- The toothed belt along a palletizer's beam is tensioned at the beam's open tip. This part is the fixed point that the tensioning screw pulls against.
- It is welded inside the tip of a stainless 304 tube, 4 mm wall, to the inner face of the front wall.
- An M8 × 30 cap screw runs along the beam, its axis 11 mm from that inner face. It pulls a sliding nut block whose near end starts 18 mm inside the tip and must be free to come 6 mm closer.
- The screw must engage the block by at least 10 mm from the start, with its head reachable from the open end.
- Load: 1,600 N while tensioning. A separate bolt then clamps the idler.
- Twenty a year, indoors.

The screw's head needs a wall across the tube's end with a hole in it, and little else. A piece of 304 flat bar, 8 thick, 24 deep and 40 high, is sawn and drilled 9 mm for the M8 screw.

The pull acts 11 mm from the weld, so the bending stress there is 1,600 × 11 / (40 × 8² / 6) = 41 MPa. That is low for 304. The tube's 4 mm wall is the weaker part: the pull acts 13 mm from its middle, and if only the lug's 40 mm of height took the bending, the wall would see 1,600 × 13 / (40 × 4² / 6) = 195 MPa, close to 304's yield of about 205 MPa. The wall to either side helps, but leaves no margin to count on for a fitter who overtightens, so the belt must be set with a tension gauge and the screw stopped at 800 N in each of the belt's two runs, which makes 1,600 N at the screw.

Set flush with the beam's tip, 8 mm of thickness leaves 10 mm to the nut block, more than the 6 mm it has to move. The screw reaches 12 mm into the block at the start. The 304 matches the tube it is welded to.

The part in build123d (millimetres):

```python
"""Pull lug."""

from functools import cache
from build123d import *

CLEAR = {4: 4.5, 5: 5.5, 6: 6.6, 8: 9, 10: 11, 12: 13.5, 16: 17.5, 20: 22}
nut_block = (32, 16, 20, 40)
pull_lug = (8, 24, 40)
X = Vector(1, 0, 0)
LOW = (Align.CENTER, Align.CENTER, Align.MIN)


def aim(point, way, x=None):
    """A place at the point whose z axis is way."""
    return Plane(origin=point, z_dir=way, x_dir=x).location


def about(size, middle=0):
    return middle - size / 2, middle + size / 2


def block(xs, ys, zs, mode=Mode.ADD):
    with Locations(Vector(*(sum(span) / 2 for span in (xs, ys, zs)))):
        Box(*(abs(b - a) for a, b in (xs, ys, zs)), mode=mode)


def bosses(points, way, d, length, mode=Mode.ADD):
    with Locations(*[aim(p, way) for p in points]):
        Cylinder(d / 2, length, align=LOW, mode=mode)


def holes(points, way, d, depth):
    bosses(points, way, d, depth, Mode.SUBTRACT)


@cache
def make_pull_lug():
    t, deep, high = pull_lug
    with BuildPart() as p:
        block((0, t), (-deep, 0), about(high))
        holes([(0, -nut_block[2] / 2 - 1, 0)], X, CLEAR[8], t)
    return p.part


result = make_pull_lug()
```
